Keep the rain off a safety scanner at the nose of a mowing robot.

The scanner is round and looks out all round and downward. Its window has a radius of 45 mm and lies from 30 to 62 mm above the scanner's base. Four posts, 10 mm in diameter, end 84 mm above the base with M5 threads. They stand at the corners of a rectangle centred on the scanner, 76 mm along the machine and 96 mm across.

- Rain slanting 45 degrees from the vertical must not reach the window.
- The view must stay open to at least 15 degrees above the horizontal.
- A hand may press on the rim with 100 N.
- The part comes off for cleaning the scanner.
- 200 a year.

At 45 degrees, rain travels 54 mm inward between the roof's underside and the bottom of the window. The roof therefore needs a radius of 45 + 54 = 99 mm. I make it a disc of 210 mm diameter. From the top of the window the view still opens 20 degrees upward, as the rim is 60 mm out and 22 mm up.

A flat disc of 3 mm 5052 sheet, cut by laser and tumbled, is enough. With 100 N on the front rim, 67 mm beyond the posts, the bending stress across the screw holes is 6700 N mm / 277 mm³ = 24 MPa.

Four 5.5 mm holes match the posts, so four M5 screws from above release it. The round shape leaves no corner to catch twigs.

CAD program (FreeCAD, mm):

```python
"""Scanner roof. X forward, Y left, origin in the middle of the underside, 84 above the scanner's base."""

import FreeCAD as App
import Part
from FreeCAD import Vector


def grid(xs, ys):
    return [(x, y) for x in xs for y in ys]


def twin(*values):
    """Each value with a minus and with a plus."""
    return [s * v for v in values for s in SIDES]


SIDES = (-1, 1)
CLEAR = {3: 3.4, 4: 4.5, 5: 5.5, 6: 6.6, 8: 9, 10: 11, 12: 12.5, 20: 21}
ROOF_D = 210
ROOF_POSTS = grid(twin(38), twin(48))


def holes(points, d, reach=1500):
    """Holes square to the XY plane, which reach to both sides of it."""
    return [Part.makeCylinder(d / 2, 2 * reach, Vector(x, y, -reach)) for x, y in points]


def barrel(d, z0, z1):
    return Part.makeCylinder(d / 2, z1 - z0, Vector(0, 0, z0))


roof = barrel(ROOF_D, 0, 3)
roof = roof.cut(holes(ROOF_POSTS, CLEAR[5]))

result = roof
Part.show(result)
```
